- Draws tray pallets out of a rack and pushes them back, with up to 65 N. It rides on a lift that serves 20 rack levels and a refill station.
- Datum: the centre of its carriage, in mm. Four M3 screws, 15 apart along the stroke and 20 across, go down through a flat-topped slide block into the carriage.
- Pallets are 1.5 thick. At the right level their underside lies 0.8 above the slide block.
- Each pallet has a T slot in its rear edge: a mouth 11 wide, then a crossbar 27 wide, from 5.2 to 14 inside the edge.
- At the front stop the pallets' rear edges are 34.5 from the datum, and the hook must have pushed the pallet home.
- Parked 1.5 back from there, it travels up and down through all the slots without touching.
- Drawn back, it passes a motor plate whose edge is 18 to one side of the centre line.
- 300 a year.

A flat T fits the slots and can still leave them upward and downward. It is laser cut from stainless 304, tumbled and passivated, so its sliding edges need no coating that could wear.

Its tip lies 34.5 + 14 = 48.5 from the carriage's centre and so pushes on the slot's far end. The head is 24 wide and 5.5 long, the neck 8 wide. Parked, both have at least 1.5 mm of room all round. The neck is 15 long, which keeps the wider part behind the pallets' edges.

The sheet is 3.04 thick. It overlaps the pallet by 0.8 below and 0.7 above, so a small error of the lift doesn't lose the grip.

In the neck 65 N make 65/(8 x 3.04) = 2.7 MPa. At the head's root it is 32.5 x 4.75/15.3 = 10 MPa.

The rear part is 28 wide: enough for the four 3.4 holes, and 4 clear of the motor plate.

The holes go right through, 10 to either side of the centre line and 7.5 before and behind the datum, in line with the carriage's threads. Without them the hook couldn't be screwed on. They leave 2.3 of metal at the sides.

CAD program (build123d, mm):

```python
"""Hook. Its head passes up and down through the T slots of the stored pallets, with 1.5 to spare all round."""

import math
from build123d import *

T3 = 3.04
RACK_BACK = -915
HOOK_STROKE = 402
HOOK_Y = -478.5
HOOK_PLAY = 3
HOOK_HEAD, PALLET_TRAVEL = (-11, -5.5), HOOK_STROKE - HOOK_PLAY  # the head is counted from the drawn pallet's rear edge
RIGHT = (1, 0, 0)
BACK = (0, 1, 0)
UP = (0, 0, 1)
ALONG, CUT = {"X": RIGHT, "Y": BACK, "Z": UP}, Mode.SUBTRACT


def about(centre, size):
    return centre - size / 2, centre + size / 2


def span(size):
    """A size lies about zero; a pair of ends is put in order."""
    return tuple(sorted(size)) if isinstance(size, (tuple, list)) else about(0, size)


def extent(ends):
    return span(ends)[1] - span(ends)[0]


def workplane(axis, at):
    """Sketches across X are drawn in y and z, across Y in x and z, across Z in x and y."""
    return {"X": Plane.YZ, "Y": Plane.XZ, "Z": Plane.XY}[axis].offset(-at if axis == "Y" else at)


def outline(points):
    """The sketch through corners (u, v) or (u, v, radius)."""
    corners, arcs = [Vector(*point[:2]) for point in points], []
    for k, (here, point) in enumerate(zip(corners, points)):
        if len(point) > 2 and point[2]:
            back, on = (corners[k - 1] - here).normalized(), (corners[(k + 1) % len(corners)] - here).normalized()
            half = math.radians(back.get_angle(on)) / 2
            leg, rise = point[2] / math.tan(half), point[2] / math.sin(half) - point[2]
            arcs.append([here + back * leg, here + (back + on).normalized() * rise, here + on * leg])
        else:
            arcs.append([here])
    edges = []
    for arc, following in zip(arcs, arcs[1:] + arcs[:1]):
        if len(arc) > 1:
            edges.append(Edge.make_three_point_arc(*arc))
        if (following[0] - arc[-1]).length > 1e-6:
            edges.append(Edge.make_line(arc[-1], following[0]))
    return Face(Wire(edges))


def prism(axis, points, along, mode=Mode.ADD):
    prisms(axis, [points], along, mode)


def prisms(axis, outlines, along, mode=Mode.ADD):
    """A pattern of sketches in one extrusion."""
    extrude([workplane(axis, span(along)[0]) * outline(points) for points in outlines], extent(along), dir=ALONG[axis], mode=mode)


def screw_holes(piece):
    """Cuts the holes that HOLES lists for this piece."""
    for kind in ("counterbore", "clear", "tapped"):
        if tools := [Solid.make_cylinder(d / 2, depth, Plane(mouth, z_dir=way)) for what, d, depth, mouth, way in HOLES[piece] if what == kind]:
            add(tools, mode=CUT)


HOLES = {"Hook": [("clear", 3.4, T3, (x, y, 0), UP) for x in span(20) for y in span(15)]}  # for the M3 screws into the carriage

tip, shoulder = (RACK_BACK + PALLET_TRAVEL - HOOK_Y + y for y in HOOK_HEAD)
half = [(14, 13), (14, -21), (4, -28), (4, shoulder), (12, shoulder), (12, tip)]
with BuildPart() as hook:
    prism("Z", half + [(-x, y) for x, y in reversed(half)], (0, T3))
    screw_holes("Hook")

result = hook.part
```
